Please close the underside of a trolley's side beam. The beam has two upright plates, 15 thick, 200 high and 120 apart, with a flat of 120 × 10 flush with their top edges.

Datum is the plates' bottom edge. The beam straddles its rail: the rail is 50 wide and its top is 5 above the datum, so keep at least 10 clear of it. A wheel of 190 over the flanges turns between the plates near each end, and the two axles are 2,200 apart.

The beam bends with up to 5.5 kNm between the wheels. Two per trolley, eight a year.

With a floor the two plates and the top become a closed box, which resists twisting. A sawn S355 flat of 120 × 10 fills the gap without any cutting to width.

It is welded in with its underside 20 above the plates' bottom edge. That leaves 15 over the rail, and an inside corner on each side for the weld.

The wheels set the length. Between their flanges there is 2,200 − 190 = 2,010; at 1,980 the floor stops 15 short of each wheel.

The box has about 3,750 cm⁴, so 5.5 kNm puts roughly 12 MPa in the floor. Thickness is therefore no issue, and it matches the top.

CAD program (CadQuery, mm):

```python
"""Beam floor, along x from one end. z = 0 is the middle of its thickness, 25 above the plates' bottom edge."""

import cadquery as cq

BEAM_W = 150
BEAM_SIDE_T = 15
BEAM_T = 10
TROLLEY_BASE = 2200
TROLLEY_FLANGE = 190
BEAM_GAP = BEAM_W - 2 * BEAM_SIDE_T

BEAM_FLOOR_L = TROLLEY_BASE - TROLLEY_FLANGE - 30

result = cq.Workplane("XY").box(BEAM_FLOOR_L, BEAM_GAP, BEAM_T, centered=(False, True, True))
```
